Where two arm links of a hugging robot meet, there is an open gap and two rows of screw heads. Cover them, so that no finger, hair or cloth is caught. The joint turns, and a technician must reach the screws without tools.

From the middle of the joint: each link ends 0.8 mm away, so the gap is 1.6 mm. Both links have an 81 mm collar that runs out to 13.5 mm or more, and most of them then step up to 84 mm. The screw heads are 6.7 mm across and sunk in the collars. One row is centred 8 mm down on the fixed link, the other 9.5 mm up on the moving one.

The cover stays with the fixed link and must not rub on the other. It should lie nearly flush with the 84 mm bodies. Six a year, indoors, touched by users.

A split ring that springs over the collars needs no screws, and opens by hand. Sintered PA12 bends that far without breaking, and printing makes the stepped bore without a tool.

The width is 26 mm. The upper screw heads reach 9.5 + 3.36 = 12.9 mm from the middle, so 13 mm just covers them, and leaves 0.5 mm to the nearest step.

The bore has three parts. On the fixed link it is 80.5 mm, 0.5 mm under the collar, so the whole band opens by 0.5 mm when it is on. On the moving link it is 81.6 mm as printed and 82.1 mm in place, and clears the collar by 0.55 mm all round. Between them a rib, 1 mm wide, drops 0.75 mm into the gap with 0.3 mm on each side. It keeps the band from creeping along the arm.

Outside it is 84.2 mm as printed and 84.7 mm in place, 0.35 mm proud of the links, with both edges chamfered for the user's skin. A single cut of 0.6 mm lets it open.

By itself, the band would miss two needs. On the collar its cut stands 0.6 + 0.5π = 2.2 mm open, and hair or thread can reach the moving link through it. Its spring is also too weak to hold: 3 N mm bend it open from 80.5 to 81 mm, so it presses on the collar with about 0.4 N in all. The friction, about 0.1 N, barely equals the band's weight, and a touch slides the rib against the moving link.

So each band is fitted with three pieces of thin polyester tape, 25 mm wide. Two of them, 25 mm long, tie the band to the fixed link: with the rib in the middle of the gap, each is laid without slack from the band's fixed half straight across its edge onto the round side of that link. They hold the band even where its spring doesn't. The third, 80 mm long, is laid over the whole cut without pull, so that it doesn't draw the free half onto the moving link. All three peel off by hand, and fresh ones are laid when the band goes back on.

CAD program (CadQuery, mm):

```python
"""Large joint band."""

import cadquery as cq

LINK_GAP = 0.8
BAND_GRIP = 0.5  # too weak a spring to hold the band: tape ties it to the fixed link, and covers its cut

collar, band = 81, 26
half, rib = band / 2, LINK_GAP - 0.3
outside, chamfer = (collar + 3.2) / 2, 0.6

piece = (
    cq.Workplane("XZ")
    .polyline([
        (outside - chamfer, half),
        (outside, half - chamfer),
        (outside, -half + chamfer),
        (outside - chamfer, -half),
        ((collar - BAND_GRIP) / 2, -half),
        ((collar - BAND_GRIP) / 2, -rib),
        ((collar - 2) / 2, -rib),
        ((collar - 2) / 2, rib),
        ((collar + 0.6) / 2, rib),
        ((collar + 0.6) / 2, half),
    ])
    .close()
    .revolve(360, (0, 0), (0, 1))
)

cut = cq.Workplane("XY").box(collar, 0.6, band).translate((-collar / 2, 0, 0))

result = piece.cut(cut)
```
